Two joints of a robot arm end their travel when a metal lug reaches the end of a curved groove. We want a cushion on each of the four end walls, the same piece everywhere: 600 a year.

Between the wall and the lug there are 2 mm at the moment of touching.

| | Base joint | Elbow joint |
|---|---|---|
| Groove, radii | 42.75 to 53 mm, open toward the axis | 21 to 33 mm |
| Groove, depth | 10.5 mm | 7 mm |
| Middle of the cushion, radius | 46.6 mm | 25.6 mm |
| Torque at the stop | 54 N m | 34 N m |

In the elbow the lug covers only 6.5 mm of the depth. The wall is flat, with corners rounded to 1.6 mm in the elbow and 2.1 mm in the base. Some gear grease may get there. These stops catch a drive that runs past its limit; they aren't meant for a crash at full speed.

The elbow sets the size, having the shallower groove and the higher force: 34 N m / 25.6 mm = 1.33 kN, against 1.16 kN at the base.

A plain rectangle of 9 x 7 x 2 mm fits both. It fills the elbow groove's 7 mm depth and the 2 mm gap, and takes 9 of the 12 mm between its radii, which leaves the rubber some room to bulge. In the base 8.6 mm of it lie on the 10.25 mm wall. Its inner end stands 0.4 mm past the wall's open edge, where there is nothing to hit, and its outer end runs 0.3 mm onto the rounded corner, which lifts it by only 0.02 mm.

At 25.6 mm the elbow's pads wouldn't lie flat, though. The flat of that wall runs from 21.9 to 30.9 mm and the pad would run from 21.1 to 30.1 mm, so its inner end would ride 0.8 mm onto the rounded corner. They are glued with their middle at 26.4 mm instead, where they cover just the flat; the force there is slightly lower, 34 N m / 26.4 mm = 1.29 kN, and still higher than at the base.

With 6.5 mm of its width covered, the pressure is 1,290 / (9 x 6.5) = 22 MPa. That is a lot for rubber, so the sheet is the hard grade, 90 Shore A, and the pad will flatten a good deal under full torque. Whether it survives repeated stops has to be tested.

NBR stands up to grease. The pads are cut from 2 mm sheet with a simple knife and glued to the wall, since there is no room for a screw and the lug only ever pushes them on.

The part in build123d (millimetres):

```python
"""Stop pad."""

from typing import NamedTuple
from build123d import *

UP = (0, 0, 1)
J3_RANGE = (-68, 179)


class Stop(NamedTuple):
    """A lug that is one piece with its link runs in a groove of the next link, and lands on a rubber pad at each end of it."""
    angle: float  # of the lug, with its joint at zero
    travel: tuple
    lug: float  # width
    radii: tuple  # of the groove
    depth: float
    corner: float
    pad: tuple  # its middle's distance from the axis, its length

    @property
    def ends(self):
        return self.angle + self.travel[0] - OVERTRAVEL, self.angle + self.travel[1] + OVERTRAVEL


OVERTRAVEL = 0.5
PAD_THICK = 2
PAD_WIDTH = 7
STOP_3 = Stop(300, J3_RANGE, 10, (21, 33), PAD_WIDTH, 1.6, (26.4, 9))  # the pad covers the flat between the wall's rounded corners


def pad_outline(stop):
    with BuildSketch() as outline:
        Rectangle(stop.pad[1], PAD_WIDTH)
    return outline.sketch


stop = STOP_3
outline = pad_outline(stop)
thickness = PAD_THICK

with BuildPart() as sheet:
    extrude(outline, amount=thickness, dir=UP)

result = sheet.part
```
